In a treat dispenser, a slow wheel sweeps dry treats sideways into a square spout, where they fall. This loose piece sits in the spout and stops too many from entering at once.

- One piece serves treats of 7 to 10, 11 to 16 and 17 to 25 mm. The owner changes over by hand, without tools or spare pieces.
- Spout: 31.8 mm square at its rim, 31.0 mm at its foot, 43.6 mm lower. The walls round the rim are 1.9 mm thick. The inside corners are rounded, 1.2 mm at the rim and 0.8 mm at the foot.
- The side toward the wheel is open. There the floor meets the spout 42.2 mm below the rim.
- The wheel's vanes pass 17 mm from the spout's axis, 25 to 39 mm below the rim.
- Treats lie heaped above the spout and must not drop in from the top.
- Food contact; dishwasher. 60,000 a year.

A square spout accepts a square sleeve in four positions, so one piece can offer three windows and the owner turns the right one toward the wheel. The windows are 27.6 × 35, 19 × 19 and 13 × 13 mm, their heights taken from the floor's edge. Each passes its largest treat with 2.6 to 3 mm to spare in width. The fourth side is shut.

The sleeve is 31.4 mm square at the top, 0.2 mm clear of the spout on each side, and stands 15.7 mm from the axis, so the vanes miss it. Its corners are rounded 1 mm at the top against the spout's 1.2 mm, which leaves 0.2 mm all round. Rounded only 0.6 mm, they would be 0.03 mm clear, and moulding scatter would make them bind. A 35.4 mm brim hangs on the rim. Above it a roof sloping 33° sheds the heap.

Polypropylene bears food and hot washing. The piece is injection moulded, parted under the eaves. One core forms the sleeve inside and out, so draft thins the wall from 1.8 mm at the top to about 1 mm at the foot. The windows run out through the foot, so they need no slides.

The part in build123d (millimetres):

```python
"""Treat insert. A roofed square sleeve that hangs in the spout. The owner turns the window for his treats toward the wheel; the fourth side is shut.
The spout's axis is x = y = 0, and its rim lies at z = 168"""

import math
from build123d import *

DRAFT, GAP = 0.5, 0.2
DECK_TOP = 123.8
FLOOR_SLOPE = 33
WELL_WALL = 2
WELL_FLOOR = 128.8
SPOUT_BORE = 31.8
SPOUT_FOOT = DECK_TOP + 0.6
SPOUT_TOP = 168
SLIP_DROP = 3
INSERT_WALL, INSERT_WINDOWS = 1.8, [(27.6, 35), (19, 19), (13, 13)]  # wide and high, for treats of 17 to 25, 11 to 16 and 7 to 10
CUT = Mode.SUBTRACT


def tan(degrees):
    return math.tan(math.radians(degrees))


def span(middle, size):
    return middle - size / 2, middle + size / 2


def across(axis, at):
    """The sketch plane square to an axis; it shows (y, z), (x, z) or (x, y)."""
    return {"x": Plane.YZ.offset(at), "y": Plane.XZ.offset(-at), "z": Plane.XY.offset(at)}[axis]


def drafted(sketch, to, angle=DRAFT, mode=Mode.ADD):
    """Extrudes a sketch as far as the coordinate `to`, its walls leaning in by the draft angle."""
    solids = []
    for face in sketch.sketch.faces():
        axis = Vector([abs(round(v)) for v in face.normal_at()])
        way = axis * (to - face.center().dot(axis))
        seat = Plane(face.center(), z_dir=way)
        flat = seat.to_local_coords(face)
        flat = flat if flat.normal_at().Z > 0 else -flat
        solid = Solid.extrude_taper(flat, (0, 0, way.length), angle) if angle else Solid.extrude(flat, (0, 0, way.length))
        solids.append((solid if solid.center().Z > 0 else solid.mirror(Plane.XY)).moved(seat.location))
    add(solids, mode=mode)


def block(axis, start, end, u, v, angle=DRAFT, mode=Mode.ADD, radius=0.0):
    """A rectangular pad or pocket over the ranges u and v."""
    with BuildSketch(across(axis, start)) as sketch:
        with Locations((sum(u) / 2, sum(v) / 2)):
            Rectangle(abs(u[1] - u[0]), abs(v[1] - v[0]))
        if radius:
            fillet(sketch.vertices(), radius)
    drafted(sketch, end, angle, mode)


def prism(axis, start, end, corners, angle=DRAFT, mode=Mode.ADD, radius=0.0):
    """A pad or pocket with a polygon's outline."""
    with BuildSketch(across(axis, start)) as sketch:
        Polygon(*corners, align=None)
        if radius:
            fillet(sketch.vertices(), radius)
    drafted(sketch, end, angle, mode)


outer, brim, eaves = SPOUT_BORE - 2 * GAP, SPOUT_BORE + 2 * WELL_WALL - 0.4, SPOUT_TOP + 1.2
inner, pitch = outer - 2 * INSERT_WALL, 90 - FLOOR_SLOPE
with BuildPart() as sleeve:
    block("z", SPOUT_TOP, SPOUT_FOOT + GAP, span(0, outer), span(0, outer), radius=1)  # the spout's 1.2 less the gap
    block("z", SPOUT_TOP, eaves, span(0, brim), span(0, brim), 0)
    block("z", eaves, eaves + (brim / 2 - 2) * tan(FLOOR_SLOPE), span(0, brim), span(0, brim), pitch)
    block("z", SPOUT_FOOT, SPOUT_TOP, *[span(0, inner + 2 * (SPOUT_TOP - SPOUT_FOOT) * tan(DRAFT))] * 2, mode=CUT)
    block("z", SPOUT_TOP, eaves + (brim / 2 - 2) * tan(FLOOR_SLOPE) - 2.2, span(0, inner), span(0, inner), pitch - 3.5, CUT)
    for (wide, high), (axis, way) in zip(INSERT_WINDOWS, (("x", -1), ("y", -1), ("y", 1))):
        top = WELL_FLOOR - SLIP_DROP + high
        splay = (top - SPOUT_FOOT) * tan(DRAFT)
        prism(axis, 0, way * brim, [(-wide / 2 - splay, SPOUT_FOOT), (wide / 2 + splay, SPOUT_FOOT), (wide / 2, top), (-wide / 2, top)], 0, CUT)

result = sleeve.part
```
